This lid covers the battery bay on the spine of a quadcopter and is taken off by hand, outdoors, at every battery change. The opening is 139 mm long, in a body 50 mm wide whose side walls stand 46.4 mm apart; both its ends lean forward at 45° going up. From the front edge to 18 mm behind it, and again from 89 mm on, the side walls end 2 mm below the body's surface; finger notches are cut into them there, 0 to 18 mm and 96 to 118.5 mm behind the front edge. At the rear, two catches overhang the opening 10.5 to 18 mm from the centre line. At the front, two seats lie 2 mm below the body's surface, 14.5 to 22 mm from the centre line, and a sprung latch 20 mm wide laps 3.3 mm over the edge; closing the lid must push it aside against about 3.5 N. The lid continues the body's crowned surface, and 74 mm behind the front edge the battery strap rises 3 mm above that edge's level. We need 60 a year.

The lid must go on and off without tools and stay put in flight, so it hooks at the rear and latches in front. I make it in sintered PA12, 2 mm thick, built on edge against warping. Following the crown leaves it about 2.5 mm clear of the strap.

Two tongues, each 5.5 mm wide, slide under the rear catches along the 45° ends. The front then swings down onto its seats. Under the front edge a striker 12 mm wide carries the 45° face on down to 6 mm depth, so pressing the lid shut cams the latch aside.

Between the walls the lid is 45.8 mm wide, with lips 1.8 mm thick that hang down and guide it. At both ends it widens to the body's full 50 mm, which gives fingers an edge to lift. The front ears end square so that they swing past the walls. A raised pad with two grooves gives the thumb a hold beside the latch.

CAD program (FreeCAD, mm):

```python
"""Hatch, in the aircraft's axes: the nose points to -x, z is up, y = 0 is the centre line, and the front edge lies at x = -92, z = 156.3."""

import math
import FreeCAD as App
import Part
from FreeCAD import Vector

WALL = 1.8  # printed shells
GAP = 0.3
FAR = 300  # reach of cutting bodies
NOSE_X = -129
HALF, KEEL_Z, EDGE_Z, BEVEL = 25, 101, 157, 29
NOSE_END = (NOSE_X, 151.5)
CROWN_ARC = [(-36, 163.5), (5, 164), (78, 157.5)]
BAY_HALF = HALF - WALL
HATCH_FRONT, HATCH_REAR, HATCH_HALF, HATCH_T = -92, 47, BAY_HALF - GAP, 2
HATCH_EARS = (-74.5, -3)  # the hatch has the hull's full width ahead of the one and behind the other
STRIKER_HALF, STRIKER_DEPTH, STRIKER_L = 6, 6, 14  # carries the hatch's front bevel on down, past the latch's nose
GRIP_GROOVE, GRIP_Y, GRIP_X = (6, 1, 0.5), 2.5, (-2.5, 9.5)  # in latch and pad, along the deck from the seam
HATCH_PAD, HATCH_PAD_UP = [(-95, 10), (-78, 10), (-67, 3)], 2.4
HATCH_RIB, HATCH_RIB_UP = [(-70, 3), (-26, 2.5)], 1
HOOK_Y, HOOK_Z = (11.5, 17), 155.5  # the tongues under the rear deck
LATCH_LAP = 3.3
SWITCH_AT = (55, 0, 160.4)
TRAY_Z = 111


def polygon(points):
    """A flat face with the given corners."""
    return Part.Face(Part.makePolygon(points + points[:1]))


def prism(outline, y=(-FAR, FAR)):
    """An outline in x and z, between two values of y."""
    return polygon([Vector(x, y[0], z) for x, z in outline]).extrude(Vector(0, y[1] - y[0], 0))


def both(shape):
    """A shape of the right side, and its twin on the left."""
    return [shape, shape.mirror(Vector(0, 0, 0), Vector(0, 1, 0))]


def deck(start, end, x):
    """On the straight piece of the spine between two stations, at x."""
    slope = math.atan((end[1] - start[1]) / (end[0] - start[0]))
    return App.Placement(
        Vector(x, 0, start[1] + (x - start[0]) * math.tan(slope)),
        App.Rotation(Vector(0, 1, 0), -math.degrees(slope)),
    )


FRONT_DECK = deck(NOSE_END, CROWN_ARC[0], HATCH_FRONT)


def fuselage():
    """The fuselage from the front deck to the end of the crown, with its bevelled shoulders."""
    start, crown, top, end = [Vector(x, -FAR, z) for x, z in [NOSE_END] + CROWN_ARC]
    keel_rear, keel_front = Vector(end.x, -FAR, KEEL_Z), Vector(start.x, -FAR, KEEL_Z)
    profile = Part.Wire([
        Part.LineSegment(start, crown).toShape(),
        Part.Arc(crown, top, end).toShape(),
        Part.LineSegment(end, keel_rear).toShape(),
        Part.LineSegment(keel_rear, keel_front).toShape(),
        Part.LineSegment(keel_front, start).toShape(),
    ])
    ridge = EDGE_Z + HALF * math.tan(math.radians(BEVEL))
    section = polygon([Vector(-FAR, y, z) for y, z in [(-HALF, 0), (HALF, 0), (HALF, EDGE_Z), (0, ridge), (-HALF, EDGE_Z)]])
    return Part.Face(profile).extrude(Vector(0, 2 * FAR, 0)).common(section.extrude(Vector(2 * FAR, 0, 0)))


def symmetric(edge):
    """A closed outline from its right half."""
    return [(x, -y) for x, y in edge] + edge[::-1]


def slanted(front, rear, y=(-FAR, FAR), z=(HOOK_Z - 5, FAR / 1.5), level=EDGE_Z):
    """A body whose ends lean along the hatch's way out; front and rear are taken at the level."""
    return prism([(x - (height - level), height) for x, height in [(front, z[0]), (rear, z[0]), (rear, z[1]), (front, z[1])]], y)


HATCH_START = HATCH_FRONT + FRONT_DECK.Base.z - EDGE_Z
HATCH_END = HATCH_REAR + SWITCH_AT[2] + 1 - EDGE_Z


def hatch_zone():
    """The hatch's outline, seen along its way out."""
    middle = slanted(HATCH_START, HATCH_END, (-HATCH_HALF, HATCH_HALF))
    ahead = Part.makeBox(FAR + HATCH_EARS[0], 2 * FAR, FAR, Vector(-FAR, -FAR, 0))
    front_ears = slanted(HATCH_START, HATCH_END).common(ahead)  # the front ears end square, to swing down past the walls
    rear_ears = slanted(HATCH_EARS[1], HATCH_END)
    return middle.multiFuse([front_ears, rear_ears]).removeSplitter()


def grip_grooves(x):
    """A pair of grooves for the thumb, on the front deck's frame."""
    length, width, depth = GRIP_GROOVE
    r = width / 2
    a = length / 2 - r
    z = HATCH_PAD_UP - depth
    grooves = []
    for y in (GRIP_Y, -GRIP_Y):
        slot = Part.Wire([
            Part.LineSegment(Vector(x - a, y - r, z), Vector(x + a, y - r, z)).toShape(),
            Part.Arc(Vector(x + a, y - r, z), Vector(x + a + r, y, z), Vector(x + a, y + r, z)).toShape(),
            Part.LineSegment(Vector(x + a, y + r, z), Vector(x - a, y + r, z)).toShape(),
            Part.Arc(Vector(x - a, y + r, z), Vector(x - a - r, y, z), Vector(x - a, y - r, z)).toShape(),
        ])
        grooves.append(Part.Face(slot).extrude(Vector(0, 0, HATCH_PAD_UP)))
    return grooves


hull = fuselage()
hatch = hull.common(hatch_zone()).cut(hull.translated(Vector(0, 0, -HATCH_T)))

for edge, height in [(HATCH_PAD, HATCH_PAD_UP), (HATCH_RIB, HATCH_RIB_UP)]:
    raised = polygon([Vector(x, y, 0) for x, y in symmetric(edge)]).extrude(Vector(0, 0, FAR))
    raised = raised.common(hull.translated(Vector(0, 0, height)))
    raised = raised.cut(hull.translated(Vector(0, 0, -HATCH_T / 2)))
    raised = raised.common(slanted(HATCH_START + LATCH_LAP + 1, HATCH_END))
    hatch = hatch.fuse(raised).removeSplitter()

for groove in grip_grooves(GRIP_X[1]):
    hatch = hatch.cut(groove.transformed(FRONT_DECK.toMatrix()))

# the striker that cams the latch aside, the tongues, and lips that guide it between the walls
striker = prism([(0, -HATCH_T / 2), (STRIKER_L, -HATCH_T / 2), (STRIKER_L / 2, -STRIKER_DEPTH), (0, -STRIKER_DEPTH)], (-STRIKER_HALF, STRIKER_HALF))
striker = striker.transformed(FRONT_DECK.toMatrix()).common(slanted(HATCH_START, HATCH_END, z=(TRAY_Z, FAR / 1.5)))
tongue = hull.common(slanted(HATCH_END - 3, HATCH_END, HOOK_Y, (HOOK_Z, FAR / 1.5)))
lip = hull.common(slanted(HATCH_EARS[0] + 10, HATCH_END - 15, (HATCH_HALF - WALL, HATCH_HALF), (HOOK_Z - 2, FAR / 1.5)))
for shape in [striker] + both(tongue) + both(lip):
    hatch = hatch.fuse(shape).removeSplitter()

result = hatch
Part.show(result)
```
